A spur gear, keyed on the end of a conveyor roller's shaft, has to be kept from sliding off. The shaft is 14.97 mm in diameter and runs on for 16 mm beyond the gear's outer face, plain and without thread or groove. The teeth are straight, so there is no thrust, only vibration and an occasional knock. A mating gear runs alongside, so stay within 38 mm diameter. The place is open to view and to hands in an indoor robot, and the gear must come off for service with a hex key. The yearly need is 300.

With no thrust to hold, a plain collar with one set screw is enough, and the shaft needs no groove. It is turned from 303 stainless bar, which cuts freely and stays bright in the open without a coating.

The bore is reamed to 15 mm to slide on the shaft. The collar is 16 mm long, so it covers the shaft's end and leaves no stub to catch a sleeve. At 25 mm outside diameter the wall is 5 mm, which gives an M5 thread a full diameter of engagement, and an M5 × 5 set screw ends about flush. The screw sits at mid-length, where it clamps without tilting the collar. The outer edge of one end has a 1 mm chamfer for the hands; the other end is flat, to bear on the gear.

The model, in FreeCAD:

```python
"""Retainer."""

import FreeCAD as App
import Part
from FreeCAD import Vector

GEAR_BEARING = (15, 32, 9)  # 6002
RETAINER_D, RETAINER_L = 25, 16
X = Vector(1, 0, 0)

RETAINER_SCREW = Vector(RETAINER_D / 2, 0, RETAINER_L / 2)

collar = Part.makeCylinder(RETAINER_D / 2, RETAINER_L)
top_edges = [e for e in collar.Edges if abs(e.CenterOfMass.z - RETAINER_L) < 1e-4]
collar = collar.makeChamfer(1, top_edges)
collar = collar.cut(Part.makeCylinder(GEAR_BEARING[0] / 2, RETAINER_L))
collar = collar.cut(Part.makeCylinder(2.5, RETAINER_D / 2, RETAINER_SCREW, X * -1))

result = collar
Part.show(result)
```
